Two posts at the nose of a quadcopter frame hold its lower deck and its roof apart and keep the flight camera's soft inserts in place. Datum: post axis, top face of the lower plate at z 0, mm.

- The upper plate's underside is at z 32.5.
- An M3 screw enters 6 deep from each end, tightened to at most 0.8 N·m.
- The insert's front face lies 2.55 behind the axis, from about z 5.6 to 26, and is to be squeezed by 0.2.
- A side plate's front edge lies 3.5 behind the axis.
- Fingers must be able to hold the post while the screws are driven.
- Used outdoors; 600 needed a year.

A round post with a thread in each end is a turning job. Aluminium 7075-T6 is light and holds an M3 thread. Left bare it corrodes in the wet, the more so against steel screws, so the posts are black anodised.

The length is the 32.5 mm between the plates. Each end is drilled 10 mm deep and tapped 8 mm, so a screw that enters 6 mm cannot bottom.

The insert sets the waist: 2.55 + 0.2 = 2.75 mm radius, so 5.5 mm diameter. The ends stay at 6 mm for a wider seat and clear the side plate by 0.5 mm. They are knurled for grip over 5 mm, then taper over 1 mm, which leaves the waist free from z 6 to 26.5 to bear on the insert.

A screw at 0.8 N·m pulls with about 1,300 N. Over the chamfered end face, 15.8 mm², that is about 82 MPa, far below yield.

The model, in CadQuery:

```python
"""Nose standoff."""

import math
import cadquery as cq

ARM_T = 5
DECK_T = 2.5
POST_SHORT = 25
POST_LONG = POST_SHORT + DECK_T + ARM_T
M3 = 3
POST_D = 6
NOSE_POST_WAIST = 5.5
KNURL = 5
POST_TAPER = 1
POST_CHAMFER = 0.3
POST_THREAD, POST_DRILL, TAP_DRILL = 8, 10, 2.5


def post_side(length, waist):
    """A standoff's outside as (radius, z): a knurled band at each end, and a waist."""
    end = [(POST_D / 2 - POST_CHAMFER, 0), (POST_D / 2, POST_CHAMFER), (POST_D / 2, KNURL), (waist / 2, KNURL + POST_TAPER)]
    return end + [(r, length - z) for r, z in reversed(end)]


length = POST_LONG
waist = NOSE_POST_WAIST

point = TAP_DRILL / 2 / math.tan(math.radians(59))
hole = [(0, POST_DRILL + point), (TAP_DRILL / 2, POST_DRILL), (TAP_DRILL / 2, POST_THREAD), (M3 / 2, POST_THREAD), (M3 / 2, 0)]
standoff = (
    cq.Workplane("XZ")
    .polyline([*hole, *post_side(length, waist), *((r, length - z) for r, z in reversed(hole))])
    .close()
    .revolve(360, (0, 0), (0, 1))
)

result = standoff
```
